Two per gripper swing 15° outward to open. One shape should serve both sides. Datum: pivot axis in the mid-plane, x outward, y toward the tip.

- Pivot: hardened 3 mm pin, in a slot 8.1 high.
- Drive: a 3 mm cross pin at x -12, moving from y -3.5 (shut) to -0.4 (open). Its tongue, 2 thick, lies in the mid-plane; the opposite lever shares the pin.
- Jaw: a channel 8.05 wide, floor at x -2, fits over the lever from y 10.5 forward. It needs a stop at y 10.5, and an M3 thread at y 16.5 for a screw from inside.
- Assembly: from the side, cross pin at y -0.4; it should come to rest near its pivot.
- Loads: 18 N of grip at y 35.5, 53 N at the cross pin, a rare 80 N knock along the pivot axis at y 40.5.
- 800 a year, one cycle a second.

Sharing the cross pin sets the shape. The inner arm is a leaf 2.9 thick on one face only, 0.1 mm clear of the tongue. Turned over, the same lever passes on the tongue's other side.

42CrMo4 bar, bought quenched and tempered, is milled, and ground at hub and fork, since both rub on hardened pins. The bore is 3.03 and the fork 3.04 wide. A prong sees 53 x 2.2/(2.9 x 1.98²/6) = 62 MPa.

The fork's root is placed so that the cross pin clears it by about 0.2 mm at full opening. When the lever is slid in, the root meets the pin and the bore lies that close to its hole. 

The finger is 5 x 8 and ends at y 20.5; the knock gives 80 x 30/53 = 45 MPa at its root. The hub is 1.5 mm wider on the inside and stops at y 10.5, which makes the jaw's shoulder.

The part in build123d (millimetres):

```python
"""Lever."""

from build123d import *

PIN_D = 3
HOLE_BREAK = 0.2
FIT = 0.04  # running clearance, added to the fork's width
CHAMFER = 0.3
ROD_PIN_BEHIND = 3.5
LEVER_T, LEVER_L = 8, 20.5
LEVER_OUT, LEVER_IN = 3, -2
HUB_IN, HUB_BACK = -3.5, -2.5  # inner side
HUB_FRONT = 10.5  # the hub ends in a shoulder, which sets the jaw along the finger
LEAF_T, LEAF_BACK, LEAF_FRONT = 2.9, -7, 0
LEAF_REACH, LEAF_CHAMFER, FORK_LEAD_IN, FACE_LEAD_IN = 14.5, 0.8, 0.5, 0.4
FORK_ROOT = 11.3  # with the piston at its open stop, the root stops a lever on the rod pin within 0.2 of its pivot
LEVER_FILLET, HUB_CORNER_R, LEAF_ROOT_R = 2.5, 1, 0.75
LEVER_BORE, FORK_W = PIN_D + 0.03, PIN_D + FIT  # ground, to run on DIN 5402-3 needle rollers
JAW_SCREW_Y = 16.5
JAW_SCREW_D = 3


def turned(outline):
    """A solid of revolution about z from its half section, (radius, z) in order."""
    with BuildPart() as solid:
        with BuildSketch(Plane.XZ) as half:
            Polygon(*outline, align=None)
        revolve(half.sketch, axis=Axis.Z)
    return solid.part


def through_hole(d, length, lead_in):
    """The room of a hole about z = 0, chamfered at both mouths."""
    r, half = d / 2, length / 2
    return turned([(0, -half), (r + lead_in, -half), (r, lead_in - half), (r, half - lead_in), (r + lead_in, half), (0, half)])


def plan_of(corners):
    """A sketch from its corners, (x, y) or (x, y, radius)."""
    with BuildSketch() as plan:
        Polygon(*[c[:2] for c in corners], align=None)
        for x, y, radius in (c for c in corners if len(c) == 3):
            fillet(plan.vertices().sort_by_distance((x, y, 0))[0], radius)
    return plan.sketch


LEVER_OUTLINE = [(LEVER_OUT, LEAF_BACK), (LEVER_OUT, LEVER_L), (LEVER_IN, LEVER_L), (LEVER_IN, HUB_FRONT), (HUB_IN, HUB_FRONT), (HUB_IN, LEAF_FRONT, LEVER_FILLET),
                 (LEAF_CHAMFER - LEAF_REACH, LEAF_FRONT), (-LEAF_REACH, LEAF_FRONT - LEAF_CHAMFER), (-LEAF_REACH, LEAF_BACK + LEAF_CHAMFER), (LEAF_CHAMFER - LEAF_REACH, LEAF_BACK)]

plan, bore, screw_hole = plan_of(LEVER_OUTLINE), through_hole(LEVER_BORE, LEVER_T, CHAMFER), through_hole(JAW_SCREW_D, LEVER_OUT - LEVER_IN, HOLE_BREAK / 2)
step = plan_of([(HUB_IN, LEVER_L), (-2 * LEAF_REACH, LEVER_L), (-2 * LEAF_REACH, 2 * LEAF_BACK), (2 * LEVER_OUT, 2 * LEAF_BACK), (2 * LEVER_OUT, HUB_BACK), (HUB_IN, HUB_BACK, HUB_CORNER_R)])
with BuildPart() as recess:  # only the leaf is left behind the hub and inside it
    extrude(step, amount=LEVER_T, dir=(0, 0, -1))
    fillet(recess.edges().group_by(Axis.Z)[-1], LEAF_ROOT_R)
with BuildPart() as lever:
    extrude(plan, amount=LEVER_T / 2, both=True, dir=(0, 0, 1))
    with Locations((0, 0, LEVER_T / 2 - LEAF_T)):
        add(recess.part, mode=Mode.SUBTRACT)
    with BuildSketch():  # fork for the rod pin
        with Locations((-FORK_ROOT - LEAF_REACH / 2, -ROD_PIN_BEHIND)):
            SlotCenterToCenter(LEAF_REACH, FORK_W)
        with Locations((-LEAF_REACH, -ROD_PIN_BEHIND)):
            RegularPolygon(FORK_W / 2 + FORK_LEAD_IN, 4)
    extrude(amount=LEVER_T, mode=Mode.SUBTRACT)
    with BuildSketch(Plane.XZ):  # lead-ins on the edges that meet the cheeks and the rod's tongue first
        with Locations((-LEAF_REACH, LEVER_T / 2), (-LEAF_REACH, LEVER_T / 2 - LEAF_T), (HUB_IN, -LEVER_T / 2)):
            RegularPolygon(FACE_LEAD_IN, 4)
    extrude(amount=LEVER_L, both=True, mode=Mode.SUBTRACT)
    with BuildSketch():  # lead-in of the jaw's shoulder
        with Locations((HUB_IN, HUB_FRONT)):
            RegularPolygon(CHAMFER, 4)
    extrude(amount=LEVER_T, both=True, mode=Mode.SUBTRACT)
    add(bore, mode=Mode.SUBTRACT)
    with Locations(Location(((LEVER_IN + LEVER_OUT) / 2, JAW_SCREW_Y, 0), (0, 90, 0))):
        add(screw_hole, mode=Mode.SUBTRACT)

result = lever.part
```
